- Seat for the small flight camera in a quadcopter's nose.
- Datum: axis of a 5 mm round cross bar, at mid-width.
- The camera is 19 mm wide and weighs about 10 g. Its M2 side holes are 15.8 mm ahead of the datum and 16 mm above it. The pilot sets its angle about those screws.
- Side plates 3 mm thick stand 25 mm apart. Each has an upright slot 4.7 mm wide and 21 mm tall, centred 1.9 mm behind the bar and 15 mm above it. Each also has a window round the camera's screw, from 4.8 mm to 30 mm ahead of the bar at the screw's height, which leaves the screw's head free and within reach.
- A belly tray surrounds the bar: 22 mm wide inside, floor 5.4 mm below the axis, rim 5 mm above it.
- A block crosses 28 mm above the bar.
- The camera's plug comes out at the back and goes to the boards.
- The seat must not swing about the bar in flight or in a crash.
- 55 °C in storage; 1,000 a year.

A light camera and a bar that could let the seat swing: the shape has to stop rotation without more screws. A key on each side, 4.75 mm thick, enters the side plate's slot 0.05 mm tight. It sits 16 mm above the bar, so it has a good lever against turning. The sleeve is reamed to 4.95 mm and grips the bar at about 1% strain, as much as PETG should carry for long.

It is printed in PETG, which needs no tooling and stands 55 °C. The flat back lies on the bed and the ears grow upward, so no supports are needed.

The ears leave 19.2 mm for the camera and measure 25.1 mm outside, so the side plates squeeze them lightly. Each has one 2.2 mm hole, about which the camera tilts. Small gussets stiffen the ears where they leave the 2 mm back. The sleeve is 17 mm wide, to fit inside the tray. An 11 × 9 mm window passes the plug.

The model, in FreeCAD:

```python
"""Camera holder. Seat of the flight camera, tight on the chin standoff and keyed into the side plates. Origin on that standoff; it is printed on its flat back."""

import FreeCAD as App
import Part
from FreeCAD import Vector

m2_clear = 2.2
nose_screw = (4, -46.2)
bay = 25  # between the side plates
key_slot = (21, 4.7)
chin_post = (nose_screw[1], 7)  # y and z of the front lower standoff
standoff_d = 5
grip = 0.05  # by which the reamed bore and the keys are tight
mount_w = bay + 0.1  # the side plates squeeze the holder
sleeve_r = 4.3
sleeve_bore = standoff_d - grip
holder_w, holder_t = 17, 2
camera_w = 19.2  # 19 mm micro camera with M2 side holes
camera_axis = (-62, 23)
ear_r, ear_root, ear_gusset = 3.5, 11, 3.5
camera_lead, lead_rim = (11, 9), 2.5  # window for the camera's plug
key_h, key_length = 7, 2.5

ear_y, ear_z = camera_axis[0] - chin_post[0], camera_axis[1] - chin_post[1]
root_x, root_y = camera_w / 2, sleeve_r - holder_t
root_z = ear_z - ear_root / 2


def round_nosed(x, y, z, r, points, length):
    """Half round of radius r about (y, z), closed through the (y, z) points and extruded along x."""
    top, nose, bottom = Vector(x, y, z + r), Vector(x, y - r, z), Vector(x, y, z - r)
    outline = Part.makePolygon([bottom] + [Vector(x, py, pz) for py, pz in points] + [top])
    wire = Part.Wire([Part.Arc(top, nose, bottom).toShape()] + outline.Edges)
    return Part.Face(wire).extrude(Vector(length, 0, 0))


holder_top = ear_z + camera_lead[1] / 2 + lead_rim
body = round_nosed(-holder_w / 2, 0, 0, sleeve_r,
                   [(sleeve_r, -sleeve_r), (sleeve_r, holder_top), (root_y, holder_top), (root_y, sleeve_r)],
                   holder_w)
solids = [Part.makeBox(mount_w, holder_t, ear_root, Vector(-mount_w / 2, root_y, root_z))]

key_t = key_slot[1] + grip
for x in (-mount_w / 2 - key_length, mount_w / 2):
    solids.append(Part.makeBox(key_length, key_t, key_h, Vector(x, sleeve_r - key_t, ear_z - key_h / 2)))

ear_t = (mount_w - camera_w) / 2
for x in (-mount_w / 2, camera_w / 2):  # ears
    ear = round_nosed(x, ear_y, ear_z, ear_r,
                      [(-sleeve_r, root_z), (sleeve_r, root_z),
                       (sleeve_r, root_z + ear_root), (-sleeve_r, root_z + ear_root)],
                      ear_t)
    hole = Part.makeCylinder(m2_clear / 2, ear_t + 2, Vector(x - 1, ear_y, ear_z), Vector(1, 0, 0))
    solids.append(ear.cut(hole))

for sx in (-1, 1):
    corner = Vector(sx * root_x, root_y, root_z)
    triangle = Part.makePolygon([
        corner,
        Vector(sx * (root_x - ear_gusset), root_y, root_z),
        Vector(sx * root_x, root_y - ear_gusset, root_z),
        corner,
    ])
    solids.append(Part.Face(triangle).extrude(Vector(0, 0, ear_root)))

body = body.multiFuse(solids).removeSplitter()

bore = Part.makeCylinder(sleeve_bore / 2, holder_w + 2, Vector(-holder_w / 2 - 1, 0, 0), Vector(1, 0, 0))
window = Part.makeBox(camera_lead[0], holder_t + 2, camera_lead[1],
                      Vector(-camera_lead[0] / 2, root_y - 1, ear_z - camera_lead[1] / 2))
window = window.makeFillet(2, [e for e in window.Edges if e.BoundBox.YLength > 1])

result = body.cut(bore).cut(window).removeSplitter()
Part.show(result)
```
